The body of an air gripper guides two steel jaws, each moving 4 mm along X, and a 35 mm piston moving 11 mm along Z on a 12 mm rod in a 14 mm bush. From its jaw-side face's centre (X/Y), the jaws' T-bar is 23.5 wide at Z 6–16.5 over a 13 stem; the open piston stops at Z 26, its 28 mm spring's shim seats at Z 19.5; the cap joins at Z 42 (M4 at ±14.3/±17, pins at ±16/−12.5, air at ±18/12), the machine plate at Z 47 (M5 at ±26/±16, 4 mm dowels at ±26/0) or the side at Z 27.5 (M5 at ±26, dowels at ±20), the cover at Z 0 (M2.5 at ±8/±9.4), and 8 mm switches stop at ±34.5, Z 17.1. It sees 6.5 bar through M5 fittings, 90 N m about Y from one jaw, and dust; 800 a year.

Guide and cylinder have to stay square to each other, so I cut both from one block of 7075-T6. It is machined from all six sides and hard anodised against the sliding jaws; the cylinder is lapped after coating.

The body is 80 long, so each jaw has at most 40 mm of guide. Even over all of it, 90 N m makes a couple of 90,000 / 26.7 = 3.4 kN, which the 6 mm ledges have to carry.

At 42 wide, the cylinder keeps 3.5 mm of wall at the broad faces: 0.65 x 17.5 / 3.5 = 3.3 MPa. The spring stands in a groove 31 across, with 3 mm of floor left above the jaws. Outside the cylinder block the ends drop to 24.4 high, enough for the switches.

Air runs in 2.5 mm drillings, threaded where they come out on an outer face. The mounting counterbores come within 0.6 mm of the T-slot, and the cover's threads run through the ledges: these are the weak spots.

CAD program (build123d, mm):

```python
"""Housing."""

from collections import namedtuple
from math import radians, tan
from build123d import *

PITCH = {2: 0.4, 2.5: 0.45, 3: 0.5, 4: 0.7, 5: 0.8}
DRILL_POINT = 140
LEAD_IN = 0.3
EDGE_BREAK = 0.3
Tap = namedtuple("Tap", "d thread drilled")  # metric size, depth of the thread, depth of the core hole
BORE_D = 35
LENGTH, WIDTH, HEIGHT = 80, 42, 47
BLOCK_LENGTH = 63.5
EAR_Z, EAR_WIDTH, EAR_CORNER = 24.4, 32, 1.5
BEVEL = (WIDTH - EAR_WIDTH) / 2
CHANNEL_WIDTH, JOINT_Z = 44.5, 42
STEM_WIDTH, CROSSBAR_WIDTH = 13, 23.5
LEDGE_Z, ROOF_Z = 6, 16.5
LEDGE_CHAMFER = 0.4  # clears the jaws' root radii
FLOOR_Z = 26
BORE_LEAD, BORE_LEAD_ANGLE = 0.8, 30
DOWEL_D, DOWEL_DEPTH = 4, 6  # H7, for ISO 8734 pins
DOWEL_CHIP_ROOM, DOWEL_LEAD_IN = 0.7, 0.2
BUSH_D = 14
BUSH_LENGTH = 7
BUSH_WALL = 1
ROD_HOLE_D = 12.3  # the rod does not touch the housing
ROD_GROOVE_D, ROD_GROOVE_WIDTH = 14.6, 2  # squeezes the rod's O-ring, 12 x 1.5, by 12%
ROD_GROOVE_Z = FLOOR_Z + BUSH_WALL - BUSH_LENGTH - ROD_GROOVE_WIDTH / 2
PIN_X = 16
PIN_Y = -12.5
PIN_D = 2
PIN_DEPTH = 4
MOUNT_X, MOUNT_Y = 26, 16
MOUNT_CBORE_D, MOUNT_TAP = 7.3, Tap(5, 10, 25)  # depths
FRONT_CBORE_Z, BACK_CBORE_Z = 33.5, 23.5  # for M4 x 20 and M4 x 30; the back pair ends short of the side dowels
SIDE_Z, SIDE_HOLE_D, SIDE_CBORE_D = 27.5, 5.1, 9
SIDE_DOWEL_X, SIDE_LEAD_IN = 20, 0.2
SIDE_CBORE_DEPTH, SIDE_DOWEL_DEPTH = 12, 5
PORT_X, PORT_Z = 20, 37.5
FRONT_PORT_TAP, BACK_PORT_TAP = Tap(5, 6, 8), Tap(5, 6.5, 13)  # depths
PASSAGE_D = 2.5
RISER_X = 18
RISER_Y = 12  # the risers cross the cap's joint where the gasket is widest
PLUG_TAP = Tap(4, 5.5, 7)  # depths
INLET_X, INLET_Z = 17, 23
INLET_DEPTH = 18
INLET_NOTCH_X, INLET_NOTCH_Y, INLET_NOTCH_Z = 14.3, 4, 21.5  # opens the cross drilling into the spring's seat
LEFT_RISER_DEPTH, RIGHT_RISER_DEPTH = JOINT_Z - PORT_Z + 1, JOINT_Z - INLET_Z + 1
PURGE_Z, PURGE_TAP = 13, Tap(5, 11, 12.5)  # purge ports, opened by piercing the name plates
SENSOR_X, SENSOR_D = 34.5, 8.1
SENSOR_STOP_D, SENSOR_STOP_Z = 7, 17.1  # a switch pushed home rests on this lip, 0.9 above its cam
SENSOR_CHANNEL_WIDTH, SENSOR_CHANNEL_DEPTH, SENSOR_CHANNEL_X = 9, 0.9, 34.9
SENSOR_GROOVE_D, SENSOR_GROOVE_X = 16, 38.3
CLAMP_Z, CLAMP_MOUTH_D = 21.4, 5
CLAMP_MOUTH_Y, CLAMP_SEAT_Y, CLAMP_GUIDE_D, CLAMP_TAP_D = 14.5, 6, 2.6, 4
CLAMP_THREAD_Y = CLAMP_SEAT_Y + 1.5
BRACKET_Y, BRACKET_ZS, BRACKET_MOUTH_D = 5.7, (35.6, 43.1), 3
BRACKET_TAP = Tap(2.5, 5, 6.5)
LABEL_LENGTH, LABEL_HEIGHT, LABEL_Z = 43.5, 11.3, 14.4
LABEL_THICKNESS = 0.5
CAP_SCREW_X = 14.3
CAP_SCREW_Y = 17
CAP_SCREW_TAP = Tap(4, 9.5, 11)
SPRING_SEAT_D, SPRING_SEAT_WIDTH, SPRING_SEAT_Z = 31, 5, 19.5  # a ring groove in the floor; its inner wall centres the spring, with room for coils to EN 15800 grade 2
COVER_SCREW_X, COVER_SCREW_Y = 8, 9.4  # unequal, so that the cover cannot go on crosswise
COVER_TAP = Tap(2.5, 7, 8)
STANDING = (Align.CENTER, Align.CENTER, Align.MIN)
HANGING = (Align.CENTER, Align.CENTER, Align.MAX)


def pair(x, y):
    return [(-x, y), (x, y)]


def four(x, y):
    return [(-x, -y), (x, -y), (x, y), (-x, y)]


def core_d(d):
    """Tap drill for a coarse thread."""
    return round(d - PITCH[d], 2)


def pilot_d(d):
    """Drill before a reamer."""
    return round(d - 0.2, 1)


def point_length(d):
    return d / 2 / tan(radians(DRILL_POINT / 2))


def mouths(points, outward):
    """Hole mouths on a face that looks along outward."""
    return Locations(*[Plane(origin=p, z_dir=outward).location for p in points])


def flat_hole(d, depth):
    Cylinder(d / 2, depth, align=HANGING, mode=Mode.SUBTRACT)


def drilled_hole(d, depth):
    flat_hole(d, depth)
    with Locations((0, 0, -depth)):
        Cone(0, d / 2, point_length(d), align=HANGING, mode=Mode.SUBTRACT)


def countersink(d, down_to):
    Cone(down_to / 2, d / 2, (d - down_to) / 2, align=HANGING, mode=Mode.SUBTRACT)


def lead_in(d, size=LEAD_IN):
    countersink(d + 2 * size, d - 0.2)


def tapped_hole(tap, chamfered=True):
    drilled_hole(core_d(tap.d), tap.drilled)
    flat_hole(tap.d, tap.thread)
    if chamfered:
        lead_in(tap.d, 0.1)


def dowel_hole(d, depth):
    drilled_hole(pilot_d(d), depth + DOWEL_CHIP_ROOM)
    flat_hole(d, depth)
    lead_in(d, DOWEL_LEAD_IN)


def ring_groove(z, d, width):
    with BuildSketch(Plane.XY.offset(z)) as groove:
        Circle(d / 2)
        Circle(d / 2 - width, mode=Mode.SUBTRACT)
    return groove.sketch


def bore_lead_in(d):
    """Leads the piston's seal into the cylinder."""
    Cone(d / 2, d / 2 + BORE_LEAD * tan(radians(BORE_LEAD_ANGLE)), BORE_LEAD, align=HANGING, mode=Mode.SUBTRACT)


def housing_outline():
    x, y, ear_x, ear_y = BLOCK_LENGTH / 2, WIDTH / 2, LENGTH / 2, EAR_WIDTH / 2
    return [(-x, -y), (x, -y), (ear_x, -ear_y), (ear_x, ear_y), (x, y), (-x, y), (-ear_x, ear_y), (-ear_x, -ear_y)]


front, back, up, down = (0, -1, 0), (0, 1, 0), (0, 0, 1), (0, 0, -1)
with BuildPart() as housing:
    with BuildSketch() as plan:
        Polygon(*housing_outline(), align=None)
        corners = plan.vertices().group_by(Axis.X)
        fillet(corners[0] + corners[-1], EAR_CORNER)
    extrude(amount=EAR_Z)
    with BuildSketch(Plane.XY.offset(EAR_Z)):
        Rectangle(BLOCK_LENGTH, WIDTH)
        with Locations(*pair(SENSOR_GROOVE_X, 0)):
            Circle(SENSOR_GROOVE_D / 2, mode=Mode.SUBTRACT)
    extrude(amount=HEIGHT - EAR_Z)
    chamfer(housing.faces().sort_by(Axis.Z)[-1].edges(), EDGE_BREAK)

    # T-slot, the two long bevels and the cap's channel
    with BuildSketch(Plane.YZ):
        Rectangle(STEM_WIDTH, LEDGE_Z, align=(Align.CENTER, Align.MIN))
        with Locations((0, LEDGE_Z)):
            Rectangle(CROSSBAR_WIDTH, ROOF_Z - LEDGE_Z, align=(Align.CENTER, Align.MIN))
        with Locations(*pair(STEM_WIDTH / 2, LEDGE_Z)):
            RegularPolygon(LEDGE_CHAMFER, 4)
        with Locations(*pair(WIDTH / 2, 0)):
            RegularPolygon(BEVEL, 4)
    extrude(amount=LENGTH / 2, both=True, mode=Mode.SUBTRACT)
    with Locations((0, 0, JOINT_Z)):
        Box(CHANNEL_WIDTH, WIDTH, HEIGHT - JOINT_Z, align=STANDING, mode=Mode.SUBTRACT)

    # Cylinder, spring seat, and the seats of the rod's bush and seal
    with mouths([(0, 0, JOINT_Z)], up):
        flat_hole(BORE_D, JOINT_Z - FLOOR_Z)
        bore_lead_in(BORE_D)
    extrude(ring_groove(SPRING_SEAT_Z, SPRING_SEAT_D, SPRING_SEAT_WIDTH), amount=FLOOR_Z - SPRING_SEAT_Z, mode=Mode.SUBTRACT)
    with mouths([(0, 0, FLOOR_Z)], up):
        flat_hole(BUSH_D, FLOOR_Z - ROD_GROOVE_Z)
        lead_in(BUSH_D, BUSH_WALL)
    with Locations((0, 0, ROD_GROOVE_Z)):
        Cylinder(ROD_GROOVE_D / 2, ROD_GROOVE_WIDTH, mode=Mode.SUBTRACT)
    with mouths([(0, 0, ROOF_Z)], down):
        flat_hole(ROD_HOLE_D, ROD_GROOVE_Z - ROOF_Z)
        lead_in(ROD_HOLE_D)

    # Base mounting
    for y, depth in ((-MOUNT_Y, FRONT_CBORE_Z), (MOUNT_Y, BACK_CBORE_Z)):
        with mouths([(x, y, 0) for x in (-MOUNT_X, MOUNT_X)], down):
            flat_hole(MOUNT_CBORE_D, depth)
    with mouths([(x, y, HEIGHT) for x, y in four(MOUNT_X, MOUNT_Y)], up):
        tapped_hole(MOUNT_TAP)
    with mouths([(x, y, HEIGHT) for x, y in pair(MOUNT_X, 0)], up):
        dowel_hole(DOWEL_D, DOWEL_DEPTH)

    # Side mounting
    with mouths([(x, y, SIDE_Z) for x, y in pair(MOUNT_X, -WIDTH / 2)], front):
        flat_hole(SIDE_CBORE_D, SIDE_CBORE_DEPTH)
        lead_in(SIDE_CBORE_D, SIDE_LEAD_IN)
    with mouths([(x, y, SIDE_Z) for x, y in pair(MOUNT_X, WIDTH / 2)], back):
        flat_hole(SIDE_HOLE_D, WIDTH)
        lead_in(SIDE_HOLE_D, SIDE_LEAD_IN)
    with mouths([(x, y, SIDE_Z) for x, y in pair(SIDE_DOWEL_X, WIDTH / 2)], back):
        dowel_hole(DOWEL_D, SIDE_DOWEL_DEPTH)

    # Threads and pins for the cap, threads for the wedge cover
    with mouths([(x, y, JOINT_Z) for x, y in four(CAP_SCREW_X, CAP_SCREW_Y)], up):
        tapped_hole(CAP_SCREW_TAP)
    with mouths([(x, y, JOINT_Z) for x, y in pair(PIN_X, PIN_Y)], up):
        dowel_hole(PIN_D, PIN_DEPTH)
    with mouths([(x, y, 0) for x, y in four(COVER_SCREW_X, COVER_SCREW_Y)], down):
        tapped_hole(COVER_TAP)

    # Air: the left port opens, the right port closes
    with mouths([(x, y, PORT_Z) for x, y in pair(PORT_X, -WIDTH / 2)], front):
        tapped_hole(FRONT_PORT_TAP)
        flat_hole(PASSAGE_D, WIDTH - BACK_PORT_TAP.drilled)
    with mouths([(x, y, PORT_Z) for x, y in pair(PORT_X, WIDTH / 2)], back):
        tapped_hole(BACK_PORT_TAP)
    with mouths([(-RISER_X, RISER_Y, JOINT_Z)], up):
        drilled_hole(PASSAGE_D, LEFT_RISER_DEPTH)
    with mouths([(RISER_X, RISER_Y, JOINT_Z)], up):
        drilled_hole(PASSAGE_D, RIGHT_RISER_DEPTH)
    with mouths([(INLET_X, WIDTH / 2, INLET_Z)], back):
        tapped_hole(PLUG_TAP)
        drilled_hole(PASSAGE_D, INLET_DEPTH)
    with mouths([(INLET_NOTCH_X, INLET_NOTCH_Y, FLOOR_Z)], up):
        flat_hole(SPRING_SEAT_WIDTH, FLOOR_Z - INLET_NOTCH_Z)

    # Name plate recesses, each over a purge port
    for side in (-1, 1):
        with BuildSketch(Plane.XZ.offset(-side * WIDTH / 2)):
            with Locations((0, LABEL_Z)):
                SlotOverall(LABEL_LENGTH, LABEL_HEIGHT)
        extrude(amount=side * LABEL_THICKNESS, mode=Mode.SUBTRACT)
        with mouths([(0, side * (WIDTH / 2 - LABEL_THICKNESS), PURGE_Z)], (0, side, 0)):
            tapped_hole(PURGE_TAP)

    # Switch seats and their clamps
    with BuildSketch(Plane.XY.offset(EAR_Z)):
        with PolarLocations(SENSOR_CHANNEL_X + SENSOR_CHANNEL_WIDTH / 2, 2):
            SlotCenterToCenter(SENSOR_CHANNEL_WIDTH, SENSOR_CHANNEL_WIDTH)
    extrude(amount=-SENSOR_CHANNEL_DEPTH, mode=Mode.SUBTRACT)
    with mouths([(x, y, EAR_Z) for x, y in pair(SENSOR_X, 0)], up):
        flat_hole(SENSOR_D, EAR_Z - SENSOR_STOP_Z)
        flat_hole(SENSOR_STOP_D, EAR_Z - ROOF_Z)
    with mouths([(x, y, CLAMP_Z) for x, y in pair(SENSOR_X, -WIDTH / 2)], front):
        flat_hole(CLAMP_MOUTH_D, WIDTH / 2 - CLAMP_MOUTH_Y)
        flat_hole(CLAMP_TAP_D, WIDTH / 2 - CLAMP_THREAD_Y)
        flat_hole(core_d(CLAMP_TAP_D), WIDTH / 2 - CLAMP_SEAT_Y)
        flat_hole(CLAMP_GUIDE_D, WIDTH / 2)
    for side in (-1, 1):
        with mouths([(side * BLOCK_LENGTH / 2, BRACKET_Y, z) for z in BRACKET_ZS], (side, 0, 0)):
            tapped_hole(BRACKET_TAP, chamfered=False)
            countersink(BRACKET_MOUTH_D, core_d(BRACKET_TAP.d))

result = housing.part
```
